A small radio remote stands on top of a stabiliser's handgrip. This part holds it there from behind; a separate bar closes round the front. Take x forward and z up from the axis of the crosswise tube at the grip's foot, and y sideways from the grip's middle.

- The grip's rim is an oval from x = -23.5 to 12.5 and 25 mm wide, between z = 98 and 106. Below it the grip is slimmer.
- Two M4 x 25 thumbscrews come from the front at y = 15.7 either side, z = 100.5. Their heads seat at x = 17.
- The remote's flat foot rests at z = 106.5, from x = -23.4 to -8.6. It has M3 threads at x = -19.7, y = 14.2 either side.
- A careless push of 20 N may act 63 mm above the foot.
- The operator removes it by hand, often.
- One per product, 1,000 a year.

Frequent use of the thumbscrews calls for metal threads, so this is a milled 6061-T6 block rather than plastic.

It is a U that slips over the rim from behind: 38 mm wide, 10.5 mm high, with 3.5 mm of metal at the back. The inside follows the oval to its widest line and then runs straight, so that it can be pushed on. It is 25.3 mm wide, which leaves 0.15 mm of play a side: at the rim's own 25 mm it would have none, and a rim moulded slightly full would jam. Its back has no play and stays at x = -23.5, where the thumbscrews draw it against the rim. The arms end at x = -2. The M4 threads start there and are 9 mm deep; the screws reach 6 mm into them.

The top is flat at z = 106.5 for the remote. Two M3 screws come up from below, with heads sunk 3.5 mm. A 20 N push makes 1.26 N m. The screws are only 3.7 mm from the foot's rear edge, so they share about 340 N, which M3 carries easily.

The walls beside the M4 threads are just over 1 mm, the price of a narrow clamp.

The part in build123d (millimetres):

```python
"""Remote clamp."""

from build123d import *

PITCH = {2: 0.4, 2.5: 0.45, 3: 0.5, 4: 0.7, 5: 0.8}
CLEAR = {2: 2.3, 2.5: 2.8, 3: 3.4, 4: 4.5, 5: 5.5}
GRIP_OVAL = [(1, 0), (0.98, 0.8), (0.8, 1.2)]              # poles of a section, in half lengths and half widths
RIM = (-23.5, 12.5, 12.5)
RIM_PLAY = 0.15                                            # a side, so that a rim moulded slightly full doesn't jam
REMOTE_CLAMP_Z = (96, 106.5)
REMOTE_CLAMP_BACK = -27
REMOTE_CLAMP_HALF = 19
REMOTE_CLAMP_END = -2
THUMB_Y = 15.7
THUMB_Z = 100.5
REMOTE_FEET = (-19.7, 14.2)
TOP = (Align.CENTER, Align.CENTER, Align.MAX)


def outline(points, radius=0):
    """A face through the points; radius rounds all corners, or those that a dictionary names by number."""
    with BuildSketch(mode=Mode.PRIVATE) as sketch:
        turn = sum(a[0] * b[1] - a[1] * b[0] for a, b in zip(points, [*points[1:], points[0]]))
        Polygon(*(points if turn > 0 else points[::-1]), align=None)
        for k, r in (radius if isinstance(radius, dict) else dict.fromkeys(range(len(points)), radius)).items():
            if r:
                fillet(sketch.vertices().sort_by_distance((*points[k], 0))[0], r)
    return sketch.sketch


def span(x0, x1, y0, y1, radius=0):
    return outline([(x0, y0), (x1, y0), (x1, y1), (x0, y1)], radius)


def tapped(d, depth):
    """A blind thread with its core hole, down from each location."""
    Cylinder(d / 2, depth, align=TOP, mode=Mode.SUBTRACT)
    Cylinder((d - PITCH[d]) / 2, depth + 2 * PITCH[d], align=TOP, mode=Mode.SUBTRACT)


def bored(d, depth):
    Cylinder(d / 2, depth, align=TOP, mode=Mode.SUBTRACT)


def facing(origin, normal, x_dir=None):
    return Location(Plane(origin, x_dir, normal) if x_dir else Plane(origin, z_dir=normal))


def grip_half(z, back, front, half):
    """Half of a full oval, with about two degrees of draft at the parting."""
    middle, long = (back + front) / 2, (front - back) / 2
    poles = [*GRIP_OVAL, *[(-x, y) for x, y in GRIP_OVAL[::-1]]]
    with BuildSketch(Plane.XY.offset(z), mode=Mode.PRIVATE) as sketch:
        with BuildLine():
            Bezier(*[(middle + x * long, y * half) for x, y in poles])
            Line((back, 0), (front, 0))
        make_face()
    return sketch.sketch


def grip_oval(back, front, half):
    with BuildSketch(mode=Mode.PRIVATE) as sketch:
        add(grip_half(0, back, front, half))
        mirror(about=Plane.XZ)
    return sketch.sketch


def rim_notch(x0, x1):
    """The room that a grip's rim takes, with play at its sides, drawn on from its widest line."""
    half = RIM[2] + RIM_PLAY
    with BuildSketch(mode=Mode.PRIVATE) as sketch:
        add(grip_oval(*RIM[:2], half))
        add(span(x0, x1, -half, half))
    return sketch.sketch


low, high = REMOTE_CLAMP_Z
with BuildPart() as clamp:
    extrude(Pos(0, 0, low) * span(REMOTE_CLAMP_BACK, REMOTE_CLAMP_END, -REMOTE_CLAMP_HALF, REMOTE_CLAMP_HALF, {0: 3, 3: 3}), high - low)
    extrude(rim_notch((RIM[0] + RIM[1]) / 2, 10), high, mode=Mode.SUBTRACT)
    with Locations(*[facing((REMOTE_CLAMP_END, s * THUMB_Y, THUMB_Z), (1, 0, 0)) for s in (1, -1)]):
        tapped(4, 9)
    with Locations(*[facing((REMOTE_FEET[0], s * REMOTE_FEET[1], low), (0, 0, -1)) for s in (1, -1)]):
        bored(6, 3.5)
        bored(CLEAR[3], high - low)

result = clamp.part
```
